This is a corner post of an air shower's side box. It forms the visible face beside a door and carries the main switch. Sizes are in mm from the inner lower corner of the face: x across (to the left, seen from outside), y back, z up.

- Box: 225 wide, 2125 high. The outer wall laps behind the far edge.
- Door frame: against the inner side, 70 deep. Four M5 screws at y 35, z 295, 795, 1425 and 1795; welding may leave their nuts 2.5 out any way.
- Covers: 4 thick, flush with the inner side, on a ledge from y 70 to 102. Clinched M4 standoffs (hole 7.1) at y 90, z 525 to 1605 in steps of 180, and 1645 and 1911.
- Cross strips: tongues 20 high reach 20 into the ledge at z 32, 505, 1625, 1931 and 2093; the post must set their heights.
- Main switch: 8 mm shaft at x 155, z 1778; four M4 on a 48 square.
- Door buffer: M6 stud at x 87.1, z 1892. A separate channel takes its thrust.
- Wiped with isopropanol; 400 a year.

One folded sheet can be face, frame side and cover ledge together, with no seam between them. I use 1.2 mm DC01, laser cut, folded and powder coated after welding.

The inner side runs back from the face, then joggles 4 mm over a depth of 10 to form the ledge. A 4 mm cover then lies flush. The joggle has inside radii of 9 mm. It lies wholly behind the door frame, where silicone fills the 4 mm gap, so no cloth has to reach it. The face's corners have inside radii of 2.5 mm and are easy to wipe. At the far edge a 30 mm return gives the outer wall its lap.

The frame holes are 10 mm for M5 screws, which gives the 2.5 mm of float in every direction. The notches for the tongues are 20.15 mm high. With only 0.15 mm of play they set the strips' heights without a jig.

The switch shaft gets a 12 mm hole, so it cannot rub. Its four screws have 4.5 mm holes and the buffer's stud 6.6 mm. All holes are cut in the flat, before folding.

The part in CadQuery (millimetres):

```python
"""Isolator post. Its face lies on y = 0 and its depth runs toward -y; seen from outside, the inner side is on the right."""

import math
import cadquery as cq

WIDTH, HEIGHT = 1240, 2180
DEPTH = 1000
ROOM_W = 790
ROOM_D = 860
BASE_H = 55
T_FRAME = 1.2
T_DOOR = 0.8
FRAME_R, JOGGLE_R = 2.5, 9  # inside radii of the face's corners and of the joggle
X_ROOM, Y_FACE, Y_ROOM = ROOM_W / 2, DEPTH / 2, ROOM_D / 2
BOX_W, BOX_H, FRAME_D = (WIDTH - ROOM_W) / 2, HEIGHT - BASE_H, (DEPTH - ROOM_D) / 2
CLEAR = {3: 3.4, 4: 4.5, 5: 5.5, 6: 6.6, 8: 9}
STANDOFF = {3: 4.2, 4: 7.1}
FLOAT_HOLE = 10
HEM = 4
LEDGE_W = 32
JOGGLE = 10
POST_RETURN = 30
SEAMS = (BASE_H + LEDGE_W, 560, 1680, 1986, HEIGHT - LEDGE_W)  # middles of the ledge strips
TONGUE, TONGUE_PLAY = 20, 0.15  # a tongue at each end of a strip sets its height in the post
COVER_GAP, SCREW_INSET = 1, 20
Y_SCREWS = Y_ROOM - SCREW_INSET
LOWER, MIDDLE, UPPER = range(3)
COVER_Z = [(a + b) / 2 for a, b in zip(SEAMS, SEAMS[1:4])]
COVER_H = [b - a - 2 * COVER_GAP for a, b in zip(SEAMS, SEAMS[1:4])]
SIDE_SCREWS = {MIDDLE: 7, UPPER: 2}
LEAF_W = 706
FRAME_SCREW_Z = (350, 850, 1480, 1850)
HINGE_T = 3
HINGE_PLAY = 0.5
HINGE_OUT = 9
X_HINGE = -(LEAF_W / 2 - T_DOOR + HINGE_T + HINGE_PLAY)
DOOR_SWING = 154  # the closer cushions the swing, and a rubber buffer on the post ends it
Z_CLOSER = 1947
CLOSER_D = 60
BUFFER_R = 12.5
X_BUFFER = round((CLOSER_D - HINGE_OUT + BUFFER_R + HINGE_OUT * math.cos(math.radians(DOOR_SWING))) / math.sin(math.radians(DOOR_SWING)) - X_HINGE, 1)
ISOLATOR_AT = (550, 1833)
ISOLATOR_SCREWS = (48, 48)
ISOLATOR_SHAFT = 8


def corners(size, at=(0, 0)):
    """The four corners of a rectangle."""
    return [(at[0] + i * size[0] / 2, at[1] + j * size[1] / 2) for j in (-1, 1) for i in (-1, 1)]


def beside(point, heading, distance):
    """The point so far to the left of another, seen along a heading."""
    a = math.radians(heading)
    return point[0] - distance * math.sin(a), point[1] + distance * math.cos(a)


def folded(points, t):
    """Section of a sheet that lies to the left of a line through corner points. A corner's third number is its inside radius."""
    headings = [math.degrees(math.atan2(b[1] - a[1], b[0] - a[0])) for a, b in zip(points, points[1:])]
    bends = []
    for (x, y, radius), before, after in zip(points[1:-1], headings, headings[1:]):
        angle = (after - before + 180) % 360 - 180
        r = radius + t if angle > 0 else -radius
        setback = r * math.tan(math.radians(angle / 2))
        a = math.radians(before)
        centre = beside((x - setback * math.cos(a), y - setback * math.sin(a)), before, r)
        bends.append((centre, r, [before + angle * k for k in (0, 0.5, 1)]))

    section = cq.Workplane("XY").moveTo(*points[0])
    for centre, r, way in bends:
        start, middle, end = [beside(centre, h, -r) for h in way]
        section = section.lineTo(*start).threePointArc(middle, end)
    section = section.lineTo(*points[-1]).lineTo(*beside(points[-1], headings[-1], t))
    for centre, r, way in reversed(bends):
        start, middle, end = [beside(centre, h, t - r) for h in reversed(way)]
        section = section.lineTo(*start).threePointArc(middle, end)
    return section.lineTo(*beside(points[0], headings[0], t)).close()


def holes(points, d, plane, reach=5):
    """Cutters for holes that reach so far to each side of a workplane."""
    return plane.pushPoints(points).circle(d / 2).extrude(reach, both=True)


def top_row(cover):
    return COVER_H[cover] / 2 + COVER_GAP - SCREW_INSET


SIDE_SCREW_Z = [COVER_Z[cover] + top_row(cover) * (2 * k / (count - 1) - 1) for cover, count in SIDE_SCREWS.items() for k in range(count)]


def post_section():
    """Face of a side box, with the return that takes the door frame and the joggled ledge that takes the covers."""
    step = FRAME_D - 2  # the ledge is flat from the door frame on
    return folded([(HEM, FRAME_D + LEDGE_W), (HEM, step, JOGGLE_R), (0, step - JOGGLE, JOGGLE_R), (0, 0, FRAME_R), (BOX_W, 0, FRAME_R), (BOX_W, POST_RETURN)], T_FRAME)


def post():
    notches = (
        cq.Workplane("YZ")
        .pushPoints([(FRAME_D + LEDGE_W, z - BASE_H) for z in SEAMS])
        .rect(2 * TONGUE, TONGUE + TONGUE_PLAY)
        .extrude(2 * HEM)
        .edges("|X")
        .fillet(0.5)
    )
    return (
        post_section()
        .extrude(BOX_H)
        .cut(holes([(FRAME_D / 2, z - BASE_H) for z in FRAME_SCREW_Z], FLOAT_HOLE, cq.Workplane("YZ")))
        .cut(holes([(Y_FACE - Y_SCREWS, z - BASE_H) for z in SIDE_SCREW_Z], STANDOFF[4], cq.Workplane("YZ", origin=(HEM, 0, 0))))
        .cut(notches)
    )


def on_post(*points):
    """Points of the elevation, measured from the post's inner foot."""
    return [(x - X_ROOM, z - BASE_H) for x, z in points]


def make_plain_post():
    return post().cut(holes(on_post((X_BUFFER, Z_CLOSER)), CLEAR[6], cq.Workplane("XZ"))).mirror("XZ")


result = (
    make_plain_post()
    .cut(holes(on_post(ISOLATOR_AT), ISOLATOR_SHAFT + 4, cq.Workplane("XZ")))
    .cut(holes(on_post(*corners(ISOLATOR_SCREWS, ISOLATOR_AT)), CLEAR[4], cq.Workplane("XZ")))
)
```
